A small roller behind each rear wheel stops a power wheelchair from tipping over backward. This arm holds the roller's fork to the chair. Distances run forward from the roller's axle, all at its height.

- Chair side: a flat upright plate, 15 mm inboard of the roller's middle, with M6 threads at 104 and 126
- Fork: a shoulder at 38, then a tang 24.8 wide, 19.4 high and 30 long, with an M5 cross thread at 54
- On top: a glued rubber tread pad 24 wide, from 39 to 114, for the attendant's foot
- 400 N upward at the roller, or 600 N downward at the pad's rear end
- 58 mm of room outward from the plate, before the tyre
- Wet and salted pavements; 4,000 a year

The fork brings a tang, so a box tube can be both arm and socket. A 30 × 25 × 2.5 mm tube has a 25 × 20 bore, which takes the 24.8 × 19.4 tang with little play. Its flat top carries the pad.

At the rear plate screw the roller gives 400 N × 104 mm = 42 N m, and the foot 39 N m. Over 1,670 mm³ that is 25 MPa, so plain S235 does, and a hard knock of three times the load is still harmless.

The arm is sawn to 98 mm, from the fork's shoulder at 38 to 136. Two 6.6 mm holes take the plate screws and one of 5.5 mm the fork's. Spacer sleeves go inside the tube at the plate screws, since its walls would cave in when they are tightened. Powder coating keeps the salt off the outside only. It reaches some 25 mm into a bore this narrow, and the front end stays open to spray, so with the coating alone the tube would rust unseen round the rear plate screw. Both ends are plugged for the coating, since 0.08 mm on each wall would leave the tang only 0.04 mm of its 0.2 mm side play, and the 25 mm sleeves would not go in between walls 24.84 mm apart. The bare bore then gets cavity wax once the pad is glued on: brushed over the tang before it goes in, and sprayed in at the front end after fork and sleeves are fitted.

The model, in FreeCAD:

```python
"""Anti-tip arm. X runs forward, Y to the left and Z up. The roller's axle lies at X = -190, so 190 is added to X for the brief's distances; the roller's middle is at Y = Z = 0."""

import FreeCAD as App
import Part
from FreeCAD import Vector

TUBE_WALL = 2.5
TUBE_CORNER = 3.5
TIP_TUBE, TIP_FRONT, TIP_REAR, TIP_SCREWS, TIP_CROSS = (30, 25), -54, -152, (-64, -86), -136


def rounded_bar(w, h, corner, x0, x1):
    """A bar along X, centred on the X axis, with its long edges rounded."""
    bar = Part.makeBox(x1 - x0, w, h, Vector(x0, -w / 2, -h / 2))
    return bar.makeFillet(corner, [e for e in bar.Edges if e.BoundBox.XLength > 1])


def through(x, z, d, width):
    """A hole across a length, from its right side."""
    return Part.makeCylinder(d / 2, width + 2, Vector(x, -width / 2 - 1, z), Vector(0, 1, 0))


w, h = TIP_TUBE
outside = rounded_bar(w, h, TUBE_CORNER, TIP_REAR, TIP_FRONT)
inside = rounded_bar(w - 2 * TUBE_WALL, h - 2 * TUBE_WALL, TUBE_CORNER - TUBE_WALL, TIP_REAR, TIP_FRONT)
holes = [*[through(x, 0, 6.6, w) for x in TIP_SCREWS], through(TIP_CROSS, 0, 5.5, w)]

result = outside.cut(inside).cut(holes)  # powder-coated with both ends plugged; the bare bore gets cavity wax at assembly
Part.show(result)
```
